A universal joint's cross has one pin right through it, Ø25, and on the other axis two separate short pins, which are the subject here: 72 a year. Each enters through the Ø35 bore of a fork when the cross is already inside, and is held in a Ø25 bore whose mouth, bevelled by 0.8 mm, is 34 mm from the joint's centre, without touching the through pin. Outside the cross it is the inner race for needles on Ø25, centred 45.5 mm from the joint's centre, runs under a lip seal from 36 to 39 mm, and ends at a thrust disc 52 mm out; it takes 10 kN across and 14 kN endwise, and must come out again for repair.

Needles roll directly on this pin, so its surface must be hard and its core tough: case-hardening steel 16MnCr5, turned, hardened and ground.

The inner end starts 13 mm from the joint's centre, just clear of the through pin. It is 0.04 mm oversize for a press fit. A Ø30 collar, 1.5 mm thick, stops it at the mouth of the bore and carries the end load, and still passes the fork's Ø35 bore. Beyond the collar the race is ground to 24.99 mm and ends 0.03 mm short of the thrust disc.

Bending is worst where the bore begins to grip, 0.8 mm inside its mouth: 10 kN × 12.3 mm / 1,521 mm³ = 81 MPa. A 0.5 mm bevel on each side of the collar eases the corners. An M10 thread, 15 mm deep in the outer end, takes a puller.

CAD program (CadQuery, mm):

```python
"""Trunnion."""

import math
import cadquery as cq


def tan(degrees):
    return math.tan(math.radians(degrees))


TAP_RUNOUT = 5  # drilled beyond the thread in a blind hole
TRUNNION_D = 25
CUP_END = 57
CUP_FLOOR = 3.5
THRUST_T = 1.5
CROSS_HALF = 34
PIN_SEAT, PIN_PLAY, PIN_PRESS, PIN_COLLAR_D, PIN_COLLAR_T, PIN_ROOT = 13, 0.01, 0.04, 30, 1.5, 0.5
PIN_END = CUP_END - CUP_FLOOR - THRUST_T - 0.03  # 0.03 short of the thrust disc; the circlips that hold the needle cups in the fork are picked by thickness to take up this float
PULLER_D, PULLER_THREAD = 10, 15  # in the end of each short trunnion


def revolved(profile):
    """A turned body from its (radius, z) outline."""
    return cq.Workplane("XZ").polyline(profile).close().revolve(360, (0, 0, 0), (0, 1, 0))


def pin_profile():
    """A trunnion along z from the joint's centre: pressed into the cross up to its collar, and ground to h6 under the needles."""
    race, seat, collar, neck = (TRUNNION_D - PIN_PLAY) / 2, (TRUNNION_D + PIN_PRESS) / 2, PIN_COLLAR_D / 2, CROSS_HALF + PIN_COLLAR_T
    start = [(0, PIN_SEAT), (seat - 1, PIN_SEAT), (seat, PIN_SEAT + 1)]
    middle = [(seat, CROSS_HALF - PIN_ROOT), (seat + PIN_ROOT, CROSS_HALF), (collar, CROSS_HALF), (collar, neck), (race + PIN_ROOT, neck), (race, neck + PIN_ROOT)]
    return start + middle + [(race, PIN_END - 1), (race - 1, PIN_END), (0, PIN_END)]


# A blind tapped hole goes on at the tap drill's size.
core = 8.5 / 2
puller_hole = revolved([
    (0, 0),
    (PULLER_D / 2, 0),
    (PULLER_D / 2, -PULLER_THREAD),
    (core, -PULLER_THREAD),
    (core, -PULLER_THREAD - TAP_RUNOUT),
    (0, -PULLER_THREAD - TAP_RUNOUT - core * tan(31)),
]).translate((0, 0, PIN_END))

trunnion = revolved(pin_profile()).cut(puller_hole)

result = trunnion
```
